Four of these stand under a crop-spraying drone, each leaning inward by 20°. Measure along the leg from the axis of the runner at its foot. The foot fitting has a 20.2 mm bore with a seat at 12 mm and an M4 bolt at 30. Cross-braces sit at 142 and 352, with bolts inside 6 mm spacer tubes. The top socket has a 20.1 mm bore from 462 to 492 and an M4 bolt at 476. One leg of the four also carries a power connector, on an M4 bolt at 444. All bolts cross the leg in the plane of its lean. A hard landing pushes up with 210 N at the runner; sideways, the leg is held only at 352 and 476. Weight matters, and it gets wet daily. 12,000 a year.

Bending decides this one. The lean turns 210 N into 210 × sin 20° = 72 N across the leg, and over 352 mm that makes 25 N m at the upper brace. The bolt hole there lies in the most stressed fibres. A 20 mm tube with a 1 mm wall, less that 6.2 mm hole, sees about 160 MPa. In 7075-T6, with a yield near 500 MPa, this leaves room for the stress rise at the hole's edge.

The tube is 480 mm long, from the foot's seat to the top of the socket. Holes for the plain bolts are 4.2 mm, and those for the spacers 6.2 mm. All four legs get the connector's hole, though only one uses it, so there is a single part to stock and a single drilling jig. It is drawn tube, sawn, drilled and anodised.

The model, in build123d:

```python
"""Leg. z runs up the tube from its lower end, which lies 12 mm above the runner's axis; x lies in the plane of the lean."""

import math
from collections import namedtuple
from build123d import *

LEG_D = 20
LEG_WALL = 1
LEG_START = 12
LEG_END = 492
BOLT_FLAT = 13.5
CROSS_HOLE, SPACER_D = 4.2, 6  # a spacer through each rung and leg lets its bolt come tight
TEE_BOLT = 30
RUNG_ZS = (142, 352)
SOCKET_BOLT = 476
PLUG_HOLDER_Z = 444
Drilling = namedtuple("Drilling", "at along d depth tap tap_depth ream countersink", defaults=(0, 0, 0, 0))


def tan(degrees):
    return math.tan(math.radians(degrees))


def revolved(profile, plane=Plane.XY):
    """A solid of revolution about the plane's normal, from its (radius, height) corners."""
    with BuildPart() as solid:
        with BuildSketch(Plane(plane.origin, plane.x_dir, -plane.y_dir)):
            Polygon(*profile, align=None)
        revolve(axis=Axis(plane.origin, plane.z_dir))
    return solid.part


def drill(holes):
    """Cuts drilled, reamed and tapped holes into the piece that is being built."""
    cutters = []
    for hole in holes:
        r = (hole.ream or hole.d) / 2
        mouth = [(hole.tap / 2, -1), (hole.tap / 2, hole.tap_depth), (r, hole.tap_depth)] if hole.tap else [(r, -1)]
        if hole.countersink:
            mouth = [(hole.countersink / 2 + 1, -1), (r, hole.countersink / 2 - r)]
        cutters.append(revolved([(0, -1), *mouth, (r, hole.depth), (0, hole.depth + r / tan(59))], Plane(hole.at, z_dir=hole.along)))
    add(cutters, mode=Mode.SUBTRACT)


OUTWARD = Vector(1, 0, 0)


def cross_hole(y, z, d, flat=BOLT_FLAT):
    return Drilling((flat, y, z), -OUTWARD, d, 2 * flat + 1)


LEG_HOLES = [cross_hole(0, z - LEG_START, d, LEG_D / 2)
             for z, d in [(z, CROSS_HOLE) for z in (TEE_BOLT, PLUG_HOLDER_Z, SOCKET_BOLT)] + [(z, SPACER_D + 0.2) for z in RUNG_ZS]]
d = LEG_D
wall = LEG_WALL
length = LEG_END - LEG_START
holes = LEG_HOLES
plane = Plane.XY

with BuildPart() as cut:
    with BuildSketch(plane):
        Circle(d / 2)
        Circle(d / 2 - wall, mode=Mode.SUBTRACT)
    extrude(amount=length)
    drill(holes)

result = cut.part
```
